Background: a toy robot's gearbox has an output shaft that passes through both flanks of the torso. Outside each flank a gear passes its torque on to the wheel axle.

Requirements, measured outward from the torso's face:
- Shaft: 3 mm hexagon bar, ending at 6.7 mm. This gear turns with it and also sets its end position.
- Bearing: the shaft has none of its own. The torso offers a 6.2 mm bore, 3.2 mm deep.
- Inside the left flank another gear's face lies at −3.4 mm and should be met.
- Mate: 18 teeth, module 1.125, 20°, at 20.25 mm, ratio 1:1, teeth from 0.5 to 8.3 mm. On one side it is slid in along its axis later, from outside and with the bevelled inner ends of its teeth first.
- Both sides must mesh whichever way the bar is seated.
- Torque: 0.12 N m, possibly all on one side.
- 400,000 a year.

One acetal moulding can be gear, bearing journal and shaft stop. A 6.0 mm sleeve reaches through the torso's 6.2 mm bore to −3.4 mm, so slippery plastic runs in the wall and the bar never touches it. The bar bottoms in the gear, which fixes its position, and a low collar leaves 0.3 mm to the torso.

Eighteen teeth put exactly three on each flat of the hexagon, so any seat meshes. At 0.12 N m they carry 0.12 / 0.0101 = 12 N over a 7.8 mm face, a light load. The mate comes from outside and meets their outer ends, which are square; the bevel on its own inner end leads it in. The same bevel on this gear's inner end would help only if this gear were pushed on last.

The bore has 0.04 mm of play on the bar; six ribs, 0.08 mm tight, do the gripping and absorb the bar's tolerance.

A solid disc would sink and distort the teeth. The outer side is therefore hollowed to a 1.5 mm web, with a rim about 1.3 mm thick under the teeth.

CAD program (CadQuery, mm):

```python
"""Drive gear. z runs outward from the inner ends of its teeth, which lie 0.5 mm outside the torso's face."""

import math
import cadquery as cq

CORE_DRAFT = 0.6  # posts, ribs and bores
LEAD_IN = 0.3
CRUSH = 0.08  # across two opposite ribs the bore is this much tighter than the bar
CRUSH_RIB = (0.2, 0.8)  # crest wide, and the ramp before it
BAR_PLAY = 0.04
LAND, TIP_DRAFT = 2.9, 1.5  # the bar's bore is straight over LAND at its closed end and widens from there to its mouth; the sleeve's tip narrows by TIP_DRAFT
CASE_HALF = 17
BACKLASH = 0.1
PRESSURE = 20
END_FLOAT = 0.2
OUTPUT_HUB = 6
TEAL_MODULE, TEAL_Z, TEAL_FACE, TEAL_WEB, TEAL_RIM_R, TEAL_X, TEAL_BEVEL = 1.125, 18, 7.8, 1.5, 7.5, 17.5, 0.8  # three teeth to a flat of the bar: both sides mesh in every seat
JOURNAL = 6
JOURNAL_LONG = 3.2
HEX_BAR = 3
SHAFT_LONG = 47.4


def tan(degrees):
    return math.tan(math.radians(degrees))


def polar(r, degrees):
    return r * math.cos(math.radians(degrees)), r * math.sin(math.radians(degrees))


JOURNAL_END = CASE_HALF - JOURNAL_LONG - END_FLOAT


def gear_outline(module, teeth):
    """Involute teeth, the first on +x; each flank is the arc through three points of its involute."""
    pitch = module * teeth / 2
    base, tip, root = pitch * math.cos(math.radians(PRESSURE)), pitch + module, pitch - module * 1.25
    thick = module * math.pi / 2 - BACKLASH * module
    unrolled = lambda r: math.tan(math.acos(base / r)) - math.acos(base / r)
    half = lambda r: math.degrees(thick / 2 / pitch + unrolled(pitch) - unrolled(max(r, base)))
    middle = (base + tip) / 2
    sketch = cq.Workplane("XY").moveTo(*polar(root, -half(root)))
    for k in range(teeth):
        a = 360 * k / teeth
        sketch = (
            sketch.lineTo(*polar(base, a - half(base)))
            .threePointArc(polar(middle, a - half(middle)), polar(tip, a - half(tip)))
            .lineTo(*polar(tip, a + half(tip)))
            .threePointArc(polar(middle, a + half(middle)), polar(base, a + half(base)))
            .lineTo(*polar(root, a + half(root)))
            .lineTo(*polar(root, a + 360 / teeth - half(root)))
        )
    return sketch.close()


def turned(profile):
    """Revolves (r, z) corners about z."""
    return cq.Workplane("XZ").polyline(profile).close().revolve(360, (0, 0), (0, 1))


def hexagon(flats, z):
    return cq.Workplane("XY", origin=(0, 0, z)).polygon(6, 2 * flats / math.sqrt(3))


def crush_rib(z, d, long):
    """A rib on +x that runs down from z along a hole for a bar of size d."""
    (crest, ramp), top = CRUSH_RIB, (d - CRUSH) / 2
    section = lambda r, z: cq.Wire.makePolygon(
        [
            cq.Vector(r, -crest / 2, z),
            cq.Vector(r, crest / 2, z),
            cq.Vector(r + 0.4, crest / 2 + 0.4, z),
            cq.Vector(r + 0.4, -crest / 2 - 0.4, z),
        ],
        close=True,
    )
    sections = [section(top + 0.2, z - long - ramp), section(top, z - long), section(top, z)]
    return cq.Workplane(obj=cq.Solid.makeLoft(sections, True))


collar, floor, tip = TEAL_X - CASE_HALF - 1.5 * END_FLOAT, SHAFT_LONG / 2 - TEAL_X, TEAL_MODULE * (TEAL_Z / 2 + 1)
mouth = JOURNAL_END - TEAL_X

gear = gear_outline(TEAL_MODULE, TEAL_Z).extrude(TEAL_FACE)
gear = gear.cut(turned([(tip - 2 * TEAL_BEVEL, 0), (tip + 2 * TEAL_BEVEL, 0), (tip + 2 * TEAL_BEVEL, 2 * TEAL_BEVEL)]))  # bevels the teeth's inner ends, which lead when a gear is pushed on

# collar and journal
collar_r = JOURNAL / 2 + 1.3
gear = gear.union(turned([(0, 0), (collar_r + collar * tan(CORE_DRAFT), 0), (collar_r, -collar), (0, -collar)]))
land_end = -collar - JOURNAL_LONG
shank_end = mouth + LEAD_IN
shank_r = JOURNAL / 2 - (land_end - shank_end) * tan(TIP_DRAFT)
gear = gear.union(
    turned(
        [
            (0, -collar),
            (JOURNAL / 2, -collar),
            (JOURNAL / 2, land_end),
            (shank_r, shank_end),
            (shank_r - LEAD_IN, mouth),
            (0, mouth),
        ]
    )
)

# recess round the hub
hub, room, top = OUTPUT_HUB / 2 - 0.2, TEAL_RIM_R, TEAL_FACE
gear = gear.cut(turned([(hub + 0.1, TEAL_WEB), (room - 0.02 * top, TEAL_WEB), (room, top), (0, top), (0, floor + 1), (hub, floor + 1)]))

# a hole for the hexagon bar, which is straight at its closed end and opens by its draft below
flats, drafted = HEX_BAR + BAR_PLAY, floor - LAND - mouth
gear = gear.cut(hexagon(flats, floor - LAND).extrude(LAND))
gear = gear.cut(hexagon(flats + 2 * drafted * tan(CORE_DRAFT), mouth).extrude(drafted, taper=CORE_DRAFT))
gear = gear.cut(hexagon(HEX_BAR + 2 * LEAD_IN, mouth).extrude(LEAD_IN + 0.1, taper=45))

rib = crush_rib(floor, HEX_BAR, LAND - CRUSH_RIB[1])
for k in range(6):
    gear = gear.union(rib.rotate((0, 0, 0), (0, 0, 1), 30 + 60 * k))

result = gear
```
